- Covers camera and radio boards of a tiny indoor quadcopter, and makes it a green one-eyed monster with horns and pointed ears.
- Datum: craft's middle at floor level, lens toward −y, z up.
- Lens: 9.6 across, front centre at y −8.2, z 30.4, looking 20° up. The cover goes on from above, over the fitted 9 × 9 camera.
- Receiver wings leave both sides at y 0.6 to 3.6, up to z 27.
- Rests: duct rims at x ±6.5, z 22; front web z 19.8; rear deck z 20.4. Rims reach 17.7 from (±19.45, ±19.45).
- Catches: notches in walls at x ±6.6, y −3.6, sloping roof from z 17.6.
- Aerials of 1.6 and 0.5 leave through (0.8, 4.7, 32) and (4.1, 4.2, 31.8).
- A 1 W video module warms the inside.
- Removed by hand. The workshop has 0.6 mm filament nozzles and a powder printer; 100 yearly.

Horn tips 1 mm across and thin ear points are too fine for a 0.6 mm nozzle. I sinter the canopy in PA12 powder, which also needs no supports under ears and crown, and paint it green.

The shell is about 0.85 mm thick. An eye ring with a 10.2 mm bore leaves 0.3 mm round the lens, and a channel cut below it lets the canopy pass down over the fitted camera. Side slots clear the receiver's wings. Chin and tail narrow to fit between the duct rims.

Two clips 0.9 mm thick hook 0.5 mm into the notches. Over about 4.8 mm of free length that strains them by 3 × 0.9 × 0.5 / (2 × 4.8²) = 2.9%, which nylon takes for a moment. Their barbs slope, so they pull the canopy onto its rests and let go at a firm tug.

Three rear slots vent the video module. The aerial holes have 0.6 mm all round.

The model, in build123d:

```python
"""Canopy."""

import math
from build123d import *

LOW = (Align.CENTER, Align.CENTER, Align.MIN)
HIGH = (Align.CENTER, Align.CENTER, Align.MAX)
DIAGONAL = 55
REACH = DIAGONAL / 2
ROTORS = [("front right", 225, -1, 20), ("front left", 315, 1, 37), ("rear left", 45, -1, 48), ("rear right", 135, 1, 6)]
TILT = 20  # camera and receiver lean back by this
LEAD_IN = 0.3
PLAY, SLOT_PLAY = 0.2, 0.15  # a side: between printed pieces, and in a slot that locates
BARB = 0.5  # how far each snap catches: twice what a print strays
CATCH_SLOPE = math.tan(math.radians(30))  # catch faces stand at 60 degrees to the pull: they draw the piece home, and let go at a firm tug
PRELOAD = 0.1  # how far a clip, finger or crush rib is drawn into what it presses on
DUCT_Z, RIM_Z = 15, 22
RIM_R = 17.7
WEB_Z = 19.8
RIB_X = 9.5
DECK_Z = 20.4
BEAM_X = 6.6
EYE_Y, EYE_Z, EYE_R, EYE_RING_R = -8.7, 30.6, 5.1, 6.3
LENS_DEPTH = 0.5
LENS_R = 4.8
LENS_FACE_R = 4
CANOPY = [(19.4, -21.6, -2, 11.4, 6.5, 1.6), (20.6, -18.6, -2, 11.3, 6.7, 1.65), (22, -14.9, -2, 11.1, 6.9, 1.8), (23.3, -12.2, -2, 10.8, 7.2, 2.05),
          (24.6, -10.6, -2, 10.4, 7.5, 2.45), (26.2, -9.5, -2, 9.9, 7.8, 2.9), (28, -8.8, -2, 9.1, 8, 3.1), (30, -8.1, -1.9, 7.7, 8.15, 3.1),
          (31.9, -7.4, -1.8, 5.8, 8, 3), (33.3, -6.9, -1.9, 4.3, 7, 2.9), (34.6, -6.3, -2, 3, 5.7, 2.7), (35.7, -5.6, -2.1, 1.7, 4.2, 2.4),
          (36.5, -4.5, -2.1, 0.4, 2.5, 2), (36.85, -3.1, -2.1, -1.1, 1, 2)]
SHELL, TAIL_FULLNESS = 0.85, 2.6
CHIN_Y, THROAT_Y = -19.1, -12.4
TAIL_Y = 9.4  # behind this the shell comes down to the deck
HORN_ROOT, HORN_TIP, HORN_R, HORN_TIP_R = (3.35, -3.6, 34.9), (3.6, -4.3, 38.1), 1.15, 0.5
EAR = [(7.2, -2.7, 30.5, 3.6, 1.3), (11, -1.7, 29.4, 2.3, 1.1), (14.2, -0.9, 28.4, 0.95, 0.65), (15, -0.7, 28.2, 0.45, 0.4)]  # x, y, z, half chord, half thickness
EAR_SLOPE = 42
WING_SLOT = (-0.2, 4.4, 27.7)  # front, rear, top
CATCH_Y, CATCH_W, CATCH_T, CATCH_Z, CATCH_H = -3.6, 2, 0.9, 17.6, 1.8  # each clip hooks under a sloping roof that starts at this height
VENT_Z, VENT_W, VENT_H, VENT_PITCH = 26.2, 1.2, 4.4, 2.6
VIDEO_AERIAL = [(0.8, 5.7, 28.6), (0.8, 4.7, 32), (0.8, 4, 35), (0.6, 5.5, 37.6), (-0.2, 9.6, 37.5)]
VIDEO_AERIAL_D = 1.6
RADIO_AERIAL_D = 0.5
RADIO_RISER = [(5, 2.3, 17.9), (4.9, 4.5, 20.3), (4.7, 5.9, 24), (4.5, 5.7, 28), (4.1, 4.2, 31.8)]  # the radio aerial's way up under the canopy
AERIAL_PLAY = 0.6
FORWARD = Vector(0, -math.cos(math.radians(TILT)), math.sin(math.radians(TILT)))
UPWARD = Vector(0, math.sin(math.radians(TILT)), math.cos(math.radians(TILT)))
EYE = Plane((0, EYE_Y, EYE_Z), (1, 0, 0), FORWARD)
LENS = EYE.offset(-LENS_DEPTH)


def rotor_places(z=0):
    """Each motor axis, with x pointing outward along its arm."""
    return [Rot(0, 0, bearing) * Pos(REACH, 0, z) for _, bearing, _, _ in ROTORS]


def canopy_section(z, front, widest, rear, half, fullness):
    points = []
    for k in range(24):
        c, s = math.cos(k * math.pi / 12), math.sin(k * math.pi / 12)
        n, length = (TAIL_FULLNESS, rear - widest) if c > 0 else (fullness, widest - front)
        ray = (abs(c) ** n + abs(s) ** n) ** (-1 / n)
        points.append(Vector(half * ray * s, widest + length * ray * c, z))
    return Wire([Edge.make_spline(points, periodic=True, parameters=list(range(25)))])


room = [(z - 0.5 - 0.3 * (z > 35), max(front + SHELL, THROAT_Y + 1), widest, rear - SHELL, half - SHELL, max(n, 2)) for z, front, widest, rear, half, n in CANOPY[1:-1]]
with BuildPart() as fittings:  # one side's ear and horn
    for x, y, z, chord, thick in EAR:
        with BuildSketch(Plane.YZ.offset(x)), Locations((y, z)):
            Ellipse(chord, thick, rotation=EAR_SLOPE)
    loft()
    with Locations(Plane(HORN_ROOT, z_dir=Vector(HORN_TIP) - Vector(HORN_ROOT))):
        Cone(HORN_R, HORN_TIP_R, math.dist(HORN_ROOT, HORN_TIP), align=LOW)
    with Locations(HORN_TIP):
        Sphere(HORN_TIP_R + 0.02)
with BuildPart() as canopy:
    add(Solid.make_loft([canopy_section(*row) for row in CANOPY]))
    add(fittings.part)
    add(fittings.part.mirror(Plane.YZ))
    with BuildSketch(Plane(EYE.origin, (1, 0, 0), -UPWARD)) as bead:  # eye ring
        Polygon((EYE_R - 0.2, -3), (EYE_RING_R + 0.2, -3), (EYE_RING_R, 0), (EYE_R - 0.2, 0), align=None)
        fillet(bead.vertices().group_by(Axis.Y)[-1].sort_by(Axis.X)[-1], 0.65)
    revolve(axis=Axis(EYE.origin, FORWARD))
    add(Solid.make_loft([canopy_section(*row) for row in room]), mode=Mode.SUBTRACT)
    with BuildSketch(Plane(EYE.origin, (1, 0, 0), -UPWARD)):
        Polygon((0, -4), (EYE_R, -4), (EYE_R, -LEAD_IN), (EYE_R + LEAD_IN + 0.1, 0.1), (0, 0.1), align=None)
    revolve(axis=Axis(EYE.origin, FORWARD), mode=Mode.SUBTRACT)
    for depth, radius in ((-0.1, LENS_FACE_R + 0.1), (LENS_R - LENS_FACE_R - 0.1, LENS_R + 0.1)):  # the way in for the lens
        with BuildSketch(LENS.offset(-depth)):
            Circle(radius)
        extrude(amount=EYE_Z - DECK_Z, dir=(0, 0, -1), mode=Mode.SUBTRACT)
    with BuildSketch(Plane.YZ):  # it sits on the front rims, its chin on the front web and its tail on the deck
        front, rear, top = WING_SLOT
        Polygon((CHIN_Y, RIM_Z), (CHIN_Y, WEB_Z), (THROAT_Y, WEB_Z), (THROAT_Y, RIM_Z), (front, RIM_Z), (front, top), (rear, top), (rear, RIM_Z), (TAIL_Y, RIM_Z), (TAIL_Y, DECK_Z), (REACH, DECK_Z),
                (REACH, DUCT_Z), (-REACH, DUCT_Z), (-REACH, RIM_Z), align=None)
    extrude(amount=RIB_X, both=True, mode=Mode.SUBTRACT)
    with Locations(*rotor_places(RIM_Z)):  # chin and tail narrow between the ducts
        Cylinder(RIM_R + PLAY, RIM_Z - DUCT_Z, align=HIGH, mode=Mode.SUBTRACT)
    for side in (1, -1):  # clips whose sloping barbs draw it down, and let go at a firm pull
        with BuildSketch(Plane((0, CATCH_Y, 0), (side, 0, 0), (0, -side, 0))):
            out, barb = BEAM_X - SLOT_PLAY, CATCH_Z + PRELOAD - BARB * CATCH_SLOPE
            Polygon((out - CATCH_T, CATCH_Z - CATCH_H), (out - 0.1, CATCH_Z - CATCH_H), (BEAM_X + BARB, barb - 0.3), (BEAM_X + BARB, barb), (out, barb + (BARB + SLOT_PLAY) * CATCH_SLOPE), (out, RIM_Z + 0.2),
                    (out + 0.4, RIM_Z + 2), (out - CATCH_T, RIM_Z + 0.6), align=None)
        extrude(amount=CATCH_W / 2, both=True)
    with BuildSketch(Plane.XZ), Locations((0, VENT_Z)), GridLocations(VENT_PITCH, 0, 3, 1):  # vents behind the video transmitter
        SlotOverall(VENT_H, VENT_W, rotation=90)
    extrude(amount=-REACH, mode=Mode.SUBTRACT)
    for (a, b), d in ((VIDEO_AERIAL[:2], VIDEO_AERIAL_D), (RADIO_RISER[-2:], RADIO_AERIAL_D)):  # holes for the aerials, right through the shell
        with Locations(Plane(a, z_dir=Vector(b) - Vector(a))):
            Cylinder(d / 2 + AERIAL_PLAY, 2 * math.dist(a, b), align=LOW, mode=Mode.SUBTRACT)

result = canopy.part
```
